- Closes a nano servo at the horn end, holds the output bearing and bolts the servo to a model car.
- Datum: seam with the 15.2 x 8.8 mm middle section, at its centre, z toward the horn.
- The middle section's spigot locates the case: 0.7 mm high, 0.02 mm inside the gear room's walls, from x -0.9 to 6.98, with a lug in the corner at -x, +y.
- Bearing 7 x 2.5 mm at x -3.3, z 4.65 to 7.15, up to 44 N sideways. Its 4.0 mm shaft passes on; the horn's spline starts at z 7.55.
- Gear pin 0.78 mm at x 0.9, held up to z 6.7.
- Wheels: 7.22 mm at x -3.3 to z 0.7; 6.48 mm at x 0.9 to z 1.9; 6.64 mm at x -3.3 to z 4.1. Pinion 2.56 mm on the pin to z 4.15.
- Stop plate under the bearing: 7.15 mm, with a 2.9 mm tab round the pin.
- Two M1.6 vehicle screws at (±5, 6.65); 12.9 N at the horn.
- M1 case screws: up at (6.7, -3.5), 2.6 mm deep; down at (-6.7, -3.5) and (6.7, 3.5). Smallest tap M1.6.
- Dusty use; 10,000 yearly.

Bearing seat and pin seat set the last gear centre, so both are cut in one set-up, with the gear room and the ears, in aluminium 6061-T6. The bosses and shoulder follow from the other side.

The wide gear room stops at z 2.6. Above it, up to the bearing, only a 7.2 mm bore and a 3 mm slot go on, for the last wheel, its pinion and the stop plate. That keeps the room's roof 0.5 mm below the notches for the two screw heads.

The bearing slips into a 7.01 mm seat inside an 8 mm boss. A 0.4 mm lip holds its outer ring and leaves about 0.05 mm round the shaft, a gap that grease can fill against grit. The pin is bonded over its top 2 mm.

Two ears, 3.7 mm long, take the vehicle's threads with 1 mm of metal round them, and a web ties them to the boss. The M1 screw forms its thread in a 0.85 mm hole, as no tap is that small; the hole runs 3.2 mm up from the seam, 0.6 mm past the screw's end.

The part in build123d (millimetres):

```python
"""Top case."""

import math
from build123d import *

WIDTH, THICK, OVER_EARS, HEIGHT = 15.2, 8.8, 12.85, 21.45
BOTTOM_H, MIDDLE_H, SHOULDER_H = 7.3, 6.6, 3.6
SEAM_Z = BOTTOM_H + MIDDLE_H  # between middle and top
TOP_H = HEIGHT - SEAM_Z
EDGE_R = 0.4
SEAM_CHAMFER = 0.1
SOFT_EDGE_R = 0.18
WALL = 0.6
CAVITY_R = 1.8
LEAD_IN = 0.15
SMALL_CHAMFER = 0.1
BOSS_D, PIN_BOSS_D, BOSS_BLEND_R, BOSS_EDGE_R = 8.0, 4.8, 1.7, 0.25
EAR_PITCH, EAR_R, EAR_START, EAR_T = 10.0, 1.8, 0.8, 3.7
EAR_Y = OVER_EARS - THICK / 2 - EAR_R
EAR_HOLES = [(-EAR_PITCH / 2, EAR_Y), (EAR_PITCH / 2, EAR_Y)]
EAR_INNER_ANGLE, SADDLE_H, SADDLE_R = 12, 0.4, 2.2
EAR_THREAD = 1.6
WEB_R = 0.85  # a web fills the slit between ears and boss
HEAD_H = 0.5
SCREW_INSET, SCREW_HOLE, PILOT_D, PILOT_DEPTH, NOTCH_R = 0.9, 1.1, 0.85, 3.2, 0.85
SCREW_X, SCREW_Y = WIDTH / 2 - SCREW_INSET, THICK / 2 - SCREW_INSET
FROM_BOTTOM = [(SCREW_X, -SCREW_Y)]
FROM_TOP = [(-SCREW_X, -SCREW_Y), (SCREW_X, SCREW_Y)]
POST_R, NOTCH_WALL = 0.9, 0.5  # metal between a screw's axis and the cavity, and between a head's notch and the cavity
CARBIDE_POINT, HSS_POINT = 140, 118  # drills
STAGES = [(0.12, 10, 40), (0.12, 11, 59), (0.15, 14, 42), (0.2, 10, 32)]
FACES = [0.5, 0.6, 1.0, 2.0]
CENTRES = [m * (pinion + wheel) / 2 for m, pinion, wheel in STAGES]
OUTPUT_X = -3.3
PIN_X = OUTPUT_X + CENTRES[3]
BEARING_D = 7.0
BEARING_W = 2.5
SEAT_D, ENTRY_D = BEARING_D + 0.01, 7.2
LIP_T, LIP_BORE, LIP_RELIEF_D, LIP_RELIEF_H = 0.4, 4.1, 6.0, 0.05
BEARING_Z = HEIGHT - LIP_T - BEARING_W
STOP_EYE = 1.0
ABUTMENT_H, THRUST_H, END_PLAY, WHEEL_GAP, DECK_T = 0.55, 0.1, 0.04, 0.2, 0.6
OUTPUT_Z = BEARING_Z - ABUTMENT_H - FACES[3]
THIRD_Z = OUTPUT_Z - WHEEL_GAP - FACES[2]
SECOND_Z = THIRD_Z - WHEEL_GAP - FACES[1]
FIRST_Z = SECOND_Z - WHEEL_GAP - FACES[0]
DECK_Z = FIRST_Z - END_PLAY - THRUST_H
MOTOR_Z = DECK_Z - DECK_T  # its front face
PINION_ROOM_D = 3.0
PIN_L = 8
PIN_SEAT_D = 0.8
PIN_Z = MOTOR_Z + END_PLAY
GEAR_ROOM_H, ENTRY_H, SEAT_H = SHOULDER_H - HEAD_H - NOTCH_WALL, BEARING_Z - SEAM_Z, TOP_H - LIP_T
PIN_ROOM_H, EAR_END = PIN_Z + PIN_L - SEAM_Z, EAR_START + EAR_T
ON_FLOOR = (Align.CENTER, Align.CENTER, Align.MIN)


def level(z):
    return Plane.XY.offset(z)


def case_outline():
    with BuildSketch() as outline:
        RectangleRounded(WIDTH, THICK, EDGE_R)
    return outline.sketch


def cavity_outline(inset=0.0, ledge=0.0, posts=(POST_R,) * 4):
    """The room inside the walls. posts: the metal left round the screw's place in each corner, counter-clockwise from +X +Y."""
    x, y = WIDTH / 2 - WALL - inset, THICK / 2 - WALL - inset - ledge
    corners = []
    for (u, v), post in zip(((1, 1), (-1, 1), (-1, -1), (1, -1)), posts):
        diagonal = SCREW_X + SCREW_Y - (post + inset) * math.sqrt(2)
        corners += [(u * x, v * (diagonal - x)), (u * (diagonal - y), v * y)][::u * v] if post else [(u * x, v * y)]
    with BuildSketch() as outline:
        Polygon(*corners, align=None)
        fillet(outline.vertices(), CAVITY_R - inset)
    return outline.sketch


def gear_room_outline(inset=0.0):
    """The room in the top case; the corner without a screw takes a lug of the middle case."""
    return cavity_outline(inset, posts=(POST_R, 0, POST_R, POST_R))


def pinion_room_outline(inset=0.0):
    with BuildSketch() as outline:
        SlotCenterPoint((PIN_X - PINION_ROOM_D / 4, 0), (PIN_X, 0), PINION_ROOM_D - 2 * inset)
    return outline.sketch


def ear_outline():
    """Both ears and the saddle between them, on the case's broad face."""
    face, floor, centre = THICK / 2, THICK / 2 + SADDLE_H, Vector(EAR_PITCH / 2, EAR_Y)
    foot = Vector(WIDTH / 2, face)  # the outer flank runs from the case's corner, tangent to the tip
    outer = centre + ((foot - centre).normalized() * EAR_R).rotate(Axis.Z, math.degrees(math.acos(EAR_R / (foot - centre).length)))
    inner = centre + Vector(EAR_R, 0).rotate(Axis.Z, 180 - EAR_INNER_ANGLE)
    root = (inner.X - (inner.Y - floor) * math.tan(math.radians(EAR_INNER_ANGLE)), floor)
    with BuildSketch() as outline:
        with BuildLine():
            Polyline((0, face), foot, outer)
            ThreePointArc(outer, centre + Vector(0, EAR_R), inner)
            FilletPolyline(inner, root, (0, floor), radius=SADDLE_R)
            mirror(about=Plane.YZ)
        make_face()
    return outline.sketch


def ear_foot_outline():
    """Fills the case's rounded corners under the ears."""
    with BuildSketch() as outline:
        with Locations((0, THICK / 2)):
            Rectangle(WIDTH, EDGE_R, align=(Align.CENTER, Align.MAX))
    return outline.sketch


def boss_outline():
    """The bearing's boss, run together with the gear pin's."""
    with BuildSketch() as outline:
        with Locations((OUTPUT_X, 0)):
            Circle(BOSS_D / 2)
        SlotCenterPoint(((OUTPUT_X + PIN_X) / 2, 0), (PIN_X, 0), PIN_BOSS_D)
        fillet([v for v in outline.vertices() if abs(abs(v.Y) - PIN_BOSS_D / 2) < 1e-6 and v.X < PIN_X - 0.1], BOSS_BLEND_R)
    return outline.sketch


def web_outline():
    """The bosses, and the web that ties them to the ears."""
    face, far_r = THICK / 2, (THICK - PIN_BOSS_D) / 4
    near_x = OUTPUT_X - math.sqrt((BOSS_D / 2 + WEB_R) ** 2 - (face - WEB_R) ** 2)
    with BuildSketch() as outline:
        Polygon((OUTPUT_X, 0), (PIN_X, 0), (PIN_X, face), (near_x, face), (near_x, face - WEB_R), align=None)
        for x, r in ((near_x, WEB_R), (PIN_X, far_r)):
            with Locations((x, face - r)):
                Circle(r, mode=Mode.SUBTRACT)
        add(boss_outline())
    return outline.sketch


def notch_outline(x, y):
    """The open corner in which a screw's head lies; on the ears' side it ends at the ear."""
    wide = 4 * SCREW_INSET
    high = SCREW_INSET + NOTCH_R if y > 0 else wide
    with BuildSketch() as outline:
        with Locations((x + math.copysign(wide / 2 - NOTCH_R, x), y + math.copysign(high / 2 - NOTCH_R, y))):
            RectangleRounded(wide, high, NOTCH_R)
    return outline.sketch


def point_length(d, angle):
    return d / 2 / math.tan(math.radians(angle / 2))


def drilled(d, depth, angle):
    """A blind hole from z = 0 downward, with the drill's point."""
    with BuildPart() as hole:
        with BuildSketch(Plane.XZ):
            Polygon((0, 0), (0, -depth - point_length(d, angle)), (d / 2, -depth), (d / 2, 0), align=None)
        revolve(axis=Axis.Z)
    return hole.part


def rim(part, z):
    """The outer edges of the part's largest flat face at that height."""
    faces = [f for f in part.faces().filter_by(Plane.XY) if abs(f.center().Z - z) < 1e-6]
    return max(faces, key=lambda f: f.area).outer_wire().edges()


def mouth(part, z):
    """The edges of the largest opening in the flat face at that height."""
    faces = [f for f in part.faces().filter_by(Plane.XY) if abs(f.center().Z - z) < 1e-6]
    return max((w for f in faces for w in f.inner_wires()), key=lambda w: w.length).edges()


def ears():
    """Both ears with softened edges, and their threads."""
    with BuildPart() as part:
        extrude(level(EAR_START) * ear_outline(), EAR_T, dir=(0, 0, 1))
        fillet([e for e in rim(part, EAR_START) + rim(part, EAR_END) if e.center().Y > THICK / 2 + 0.01], SOFT_EDGE_R)
        with Locations(*[Location((x, y, EAR_START), (180, 0, 0)) for x, y in EAR_HOLES]):
            CounterSinkHole(EAR_THREAD / 2, EAR_THREAD / 2 + SMALL_CHAMFER, EAR_T, 90)
    return part.part


both_ears, entry, pin_lead_in = ears(), drilled(ENTRY_D, ENTRY_H, CARBIDE_POINT), drilled(STOP_EYE, ENTRY_H, HSS_POINT)
with BuildPart() as case:
    extrude(case_outline(), SHOULDER_H)
    chamfer(rim(case, 0), SEAM_CHAMFER)
    fillet(rim(case, SHOULDER_H), SOFT_EDGE_R)
    # Ears, which overhang the shoulder, and the two bosses
    extrude(level(EAR_START) * ear_foot_outline(), SHOULDER_H - EAR_START, dir=(0, 0, 1))
    add(both_ears)
    extrude(level(GEAR_ROOM_H) * web_outline(), EAR_END - GEAR_ROOM_H, dir=(0, 0, 1))
    extrude(level(SHOULDER_H) * boss_outline(), TOP_H - SHOULDER_H, dir=(0, 0, 1))
    fillet(rim(case, TOP_H), BOSS_EDGE_R)
    # Gear room
    extrude(gear_room_outline(), GEAR_ROOM_H, dir=(0, 0, 1), mode=Mode.SUBTRACT)
    chamfer(mouth(case, 0), LEAD_IN)
    # Bearing seat, a slip fit with a wider entry, under a lip that touches the outer ring only
    with Locations((OUTPUT_X, 0)):
        Cylinder(SEAT_D / 2, SEAT_H, align=ON_FLOOR, mode=Mode.SUBTRACT)
        Cylinder(LIP_RELIEF_D / 2, SEAT_H + LIP_RELIEF_H, align=ON_FLOOR, mode=Mode.SUBTRACT)
        Hole(LIP_BORE / 2)
        add(entry, rotation=(180, 0, 0), mode=Mode.SUBTRACT)
    # Room for the last pinion and the stop plate's tab, and the gear pin's deep seat
    extrude(pinion_room_outline(), ENTRY_H, mode=Mode.SUBTRACT)
    with Locations((PIN_X, 0)):
        Cylinder(PIN_SEAT_D / 2, PIN_ROOM_H, align=ON_FLOOR, mode=Mode.SUBTRACT)
        add(pin_lead_in, rotation=(180, 0, 0), mode=Mode.SUBTRACT)
    # Two screws pass through, one bites here
    for x, y in FROM_TOP:
        extrude(level(SHOULDER_H - HEAD_H) * notch_outline(x, y), HEAD_H, dir=(0, 0, 1), mode=Mode.SUBTRACT)
    with Locations(*FROM_TOP):
        Hole(SCREW_HOLE / 2)
    with Locations(*FROM_BOTTOM):
        Hole(PILOT_D / 2, PILOT_DEPTH)

result = case.part
```
